Mount for a small dosing pump in the stern well of an airboat. Datum: the well's floor, below the pump's mounting face and its axis. The axis is horizontal, 30 mm above the floor. Behind the face is a motor, 37 mm across and 58 mm long, with a cable that leaves its side near the far end and can't be unplugged. Two M3 threads in the face lie 24 mm to either side of the axis, at its height. In front of the face the pump's head is 56 mm across. The floor has two M4 anchors, 13 mm behind the face and 23 mm to either side. Stay within 35 mm to either side. The pump weighs 260 g and its drive peaks at 0.5 N·m; the boat bumps over dikes, and water stands in the well at times. We need 100 a year.

The pump's threads are in an upright face and the anchors in a flat floor, so an angle of sheet does it with one bend. I cut it from 2 mm 5052-H32, which bends well and stands the wet without a finish.

A closed hole for the motor would mean threading the fixed cable through it. The cradle is therefore open at the top: a 38 mm half round, 0.5 mm clear of the motor, with straight sides above. The pump is laid in from above, cable and all.

The upright is 60 mm wide, so an 11 mm post stands on each side of the motor, with a 3.2 mm hole for the M3 screw. The posts end 8 mm above the axis. The drive's 0.5 N·m puts only 500 / 48 = 10 N on each screw.

The foot runs 20 mm back under the motor. Its M4 holes lie 23 mm to either side, so the screw heads are clear of the motor and can be reached from above.

The part in CadQuery (millimetres):

```python
"""Pump bracket. The pump's face lies on y = 0, the foot on z = 0"""

import cadquery as cq

M3_CLEAR = 3.2
M4_CLEAR = 4.5
WELL_FLOOR = 58
DIP_AT = (532, 22)
PUMP_AT = (776, 88)
PUMP_T = 28
PUMP_MOTOR = (37, 58)
PUMP_SCREWS = 48
PUMP_BRACKET_W, PUMP_BRACKET_TOP, PUMP_BRACKET_FOOT, PUMP_BRACKET_T = 60, 96, 20, 2
PUMP_FACE = DIP_AT[1] - PUMP_T / 2
PUMP_FEET, PUMP_FEET_Y = 46, -5
SIDES = (-1, 1)  # of the pump's axis, along x


def pump_cradle(plane, depth):
    """The opening for the pump's motor, about its axis. It is open toward the top, so the motor is laid in, and its lead passes no hole."""
    r = (PUMP_MOTOR[0] + 1) / 2
    return (
        plane.moveTo(-r, 0)
        .threePointArc((0, -r), (r, 0))
        .lineTo(r, PUMP_MOTOR[0])
        .lineTo(-r, PUMP_MOTOR[0])
        .close()
        .extrude(depth)
    )


axis, t = PUMP_AT[1] - WELL_FLOOR, PUMP_BRACKET_T
top = PUMP_BRACKET_TOP - WELL_FLOOR
pump_face = cq.Workplane("XZ", origin=(0, 0, axis))

bracket = (
    cq.Workplane("YZ")
    .polyline([(-PUMP_BRACKET_FOOT, 0), (0, 0), (0, top), (-t, top), (-t, t), (-PUMP_BRACKET_FOOT, t)])
    .close()
    .extrude(PUMP_BRACKET_W / 2, both=True)
)
# the bend: t inside, 2 t outside
bracket = bracket.edges(cq.selectors.NearestToPointSelector((0, 0, 0))).fillet(2 * t)
bracket = bracket.edges(cq.selectors.NearestToPointSelector((0, -t, t))).fillet(t)

screws = (
    pump_face.pushPoints([(side * PUMP_SCREWS / 2, 0) for side in SIDES])
    .circle(M3_CLEAR / 2)
    .extrude(t)
)
feet = (
    cq.Workplane("XY")
    .pushPoints([(side * PUMP_FEET / 2, PUMP_FEET_Y - PUMP_FACE) for side in SIDES])
    .circle(M4_CLEAR / 2)
    .extrude(t)
)

result = bracket.cut(pump_cradle(pump_face, t)).cut(screws).cut(feet)
```
